- Purpose: close the gap in the front of a robot's base, above its castor.
- Datum: the floor, and the middle of the gap.
- To each side stands a flat panel, 1.5 mm thick, from 15 to 227 mm above the floor. The panels' inner edges are 106 mm apart, and each panel slopes back 20 degrees towards the outside.
- M4 screws come through each panel from the front, 27 mm from its inner edge, 58 and 212 mm up. Their far side is out of reach once the front is on.
- A round post stands behind each panel, 43 mm from the inner edge, with 1.5 mm between them.
- The castor swivels 29 mm behind the gap and sweeps a radius of 53 mm, so it swings out through the front. Its hood is 53 mm high.
- Exposure: shoes, dust and the odd knock.
- Quantity: two a year.

With 1.5 mm between panel and post, 1.52 mm sheet just fills the space. The posts then back the wings, and a kick doesn't hang on the screws alone.

The cover is one strip of 5052, laser-cut and bent twice by 20 degrees with 3 mm inner radius. Its middle closes the gap, and a wing reaches 52 mm behind each panel, past screw and post. Nobody can hold a nut there, so four M4 clinch nuts are pressed into 5.4 mm holes in the wings. Cover and panels go on as one unit.

The castor swings out through the front, so the middle is cut away to 66 mm above the floor, 13 mm over the hood. The cut runs on 12 mm behind each panel, where its ends are hidden. Beyond it the wings reach down to 49 mm, enough to surround the lower nuts. The top is level with the panels at 227 mm. Paint protects it from shoes.

The model, in CadQuery:

```python
"""Castor cover. The origin lies on the floor, 224 mm behind the middle of the gap; the front is toward -y."""

import math
import cadquery as cq

THIN = 1.52
FLOOR_TOP = 36
POST_L = 198
POST_HOLE = 22
DECK_Z = FLOOR_TOP + POST_L
HALF = 176
SKIRT_TOP = 227
SKIRT_FRONT = -179
FACET_ANGLE, FACET_W, FACET_SCREWS = 20, 131, (16, 104)  # the screws' distances from the panel's outer edge; the second is for those into this cover's wing
CASTOR_COVER_Z = 66
CASTOR_COVER_WING = 52
BEND_R = 3  # inner radius
CLINCH = {3: (4.2, 6.3, 1.5), 4: (5.4, 7.9, 2), 6: (8.75, 11, 4)}  # hole, body across and high
SIDES = (1, -1)


def polar(r, angle):
    return r * math.cos(math.radians(angle)), r * math.sin(math.radians(angle))


def mirrored(half):
    """The corners of one side, followed by those of the other."""
    return [*half, *[(-x, y) for x, y in reversed(half)]]


def on_facet(s, along, behind):
    """A point along a front facet from its outer edge, and behind its face."""
    c, n = polar(1, FACET_ANGLE)
    return s * (HALF - along * c - behind * n), SKIRT_FRONT - along * n + behind * c


SKIRT_SCREW_Z = (FLOOR_TOP + POST_HOLE, DECK_Z - POST_HOLE)
BOTTOM = SKIRT_SCREW_Z[0] - 9

# the bent sheet, from its front face to its back face
wing_end = FACET_W - CASTOR_COVER_WING
bend_x, bend_y = on_facet(1, FACET_W + 2, THIN)
front = [on_facet(1, wing_end, THIN), (bend_x, bend_y)]
back = [
    on_facet(1, wing_end, 2 * THIN),
    (bend_x - THIN * math.tan(math.radians(FACET_ANGLE / 2)), bend_y + THIN),
]
cover = (
    cq.Workplane("XY", origin=(0, 0, BOTTOM))
    .polyline(mirrored(front) + mirrored(back)[::-1])
    .close()
    .extrude(SKIRT_TOP - BOTTOM)
)
inner_bends = cq.selectors.BoxSelector(
    (-bend_x - 1, bend_y + THIN - 0.1, 0), (bend_x + 1, bend_y + THIN + 0.1, SKIRT_TOP)
)
cover = cover.edges("|Z").edges(inner_bends).fillet(BEND_R)
cover = cover.edges("|Z").edges("<Y").fillet(BEND_R + THIN)

# for the castor
room = [on_facet(1, FACET_W - 12, behind) for behind in (10, -10)]
cover = cover.cut(cq.Workplane("XY").polyline(mirrored(room)).close().extrude(CASTOR_COVER_Z))

# clinch nut holes in the wings
c, n = polar(1, FACET_ANGLE)
for s in SIDES:
    facet = cq.Plane(
        origin=(*on_facet(s, FACET_SCREWS[1], 0), 0), xDir=(0, 0, 1), normal=(-s * n, c, 0)
    )
    cover = cover.cut(
        cq.Workplane(facet)
        .pushPoints([(z, 0) for z in SKIRT_SCREW_Z])
        .circle(CLINCH[4][0] / 2)
        .extrude(5)
    )

result = cover
```
